- Holds a drone's laser scanner in front and its inertial unit behind, in fixed alignment, and closes the electronics box.
- Datum: scanner axis; x to port, y up.
- Scanner (830 g): central 1/4-20 thread, 7.1 mm deep, for a 12.7 mm screw; 4.04 mm locating holes at x = ±44.45, 5.5 mm deep. Its plug, 18 × 4.5 mm, passes at (−28, 6) through an opening 8 mm wide and 22 high.
- Refit: within 0.1° about the axis.
- Box: 100 mm square, 20 mm corners, M4 at (±39.5, ±39.5).
- Inertial unit at (0, −25) and receiver at (0, 25): 45 × 32 mm, M3 at x = ±19, 4 mm of screw beyond their flanges.
- Circuit boards: M3 studs, 6 mm long, at (±30, ±30).
- Landing: 3 g.
- 50 a year.

One solid plate between scanner and inertial unit keeps their alignment, so I mill it from 6061-T6, 100 mm square to match the box.

Thickness is 6.35 mm. The 12.7 mm scanner screw then enters its thread by 6.35 mm and stops short of the bottom, and the 6 mm board studs don't reach the scanner's face.

The locating holes differ. One is 3.98 mm for a pressed 4 mm dowel. The other is 2.98 mm for the 3 mm shank of a diamond pin, which clocks the scanner without fighting small errors in hole spacing.

On the back, a pocket 1 mm deep with 0.1 mm of play a side seats the inertial unit. It is cut in the same set-up as the pin holes, so the two stay true to each other. The play alone would let the unit turn 0.3° either way, more than the 0.1° allowed, so at each fitting it must be pushed against the pocket's lower wall while its screws are tightened. An upright slot, 22 × 8 mm, passes the scanner's plug.

The model, in CadQuery:

```python
"""Scanner bracket. Scanner on its front, IMU in a seat on its back: both feel the same motion."""

import cadquery as cq

CLEAR = {3: 3.4, 4: 4.5, 6.35: 6.6, 8: 8.2, 10: 10.2}
BOX = 100
BOX_R = 20
BRACKET_T = 6.35
BOX_SCREWS = 79
SCANNER_DOWELS = 88.9
DOWEL_D = 4
DOWEL_HOLE = DOWEL_D - 0.02
DIAMOND_SHANK = 3  # the head seats on the bracket, and the scanner shuts it in
DIAMOND_HOLE = DIAMOND_SHANK - 0.02
SCANNER_LEAD_AT, SCANNER_LEAD_SLOT = (-28, 6), (22, 8)  # lets the scanner's plug through
MODULE_Y = 25
MODULE_SIZE = (45, 32)
MODULE_SCREWS = 38
IMU_SEAT = 1
STACK_HOLES = 60


def square(side):
    return [(x * side / 2, y * side / 2) for x in (-1, 1) for y in (-1, 1)]


MODULE_HOLES = [(side * MODULE_SCREWS / 2, y) for y in (-MODULE_Y, MODULE_Y) for side in (1, -1)]
DOWEL_HOLES = [(side * SCANNER_DOWELS / 2, 0) for side in (1, -1)]

imu_seat = (
    cq.Workplane("XY", origin=(0, -MODULE_Y, -BRACKET_T))
    .rect(MODULE_SIZE[0] + 0.2, MODULE_SIZE[1] + 0.2)
    .extrude(IMU_SEAT)
    .edges("|Z")
    .fillet(3.5)
)

bracket = (
    cq.Workplane("XY")
    .rect(BOX, BOX)
    .extrude(-BRACKET_T)
    .edges("|Z")
    .fillet(BOX_R)
    .cut(imu_seat)
    .faces(">Z")
    .workplane(origin=(0, 0, 0))
    .pushPoints([(0, 0)])
    .hole(CLEAR[6.35])
    .pushPoints([SCANNER_LEAD_AT])
    .slot2D(*SCANNER_LEAD_SLOT, angle=90)
    .cutBlind(-BRACKET_T)
    .pushPoints(DOWEL_HOLES[:1])
    .hole(DOWEL_HOLE)
    .pushPoints(DOWEL_HOLES[1:])
    .hole(DIAMOND_HOLE)
    .pushPoints(square(BOX_SCREWS))
    .hole(CLEAR[4])
    .pushPoints(square(STACK_HOLES) + MODULE_HOLES)
    .hole(3)
)

result = bracket
```
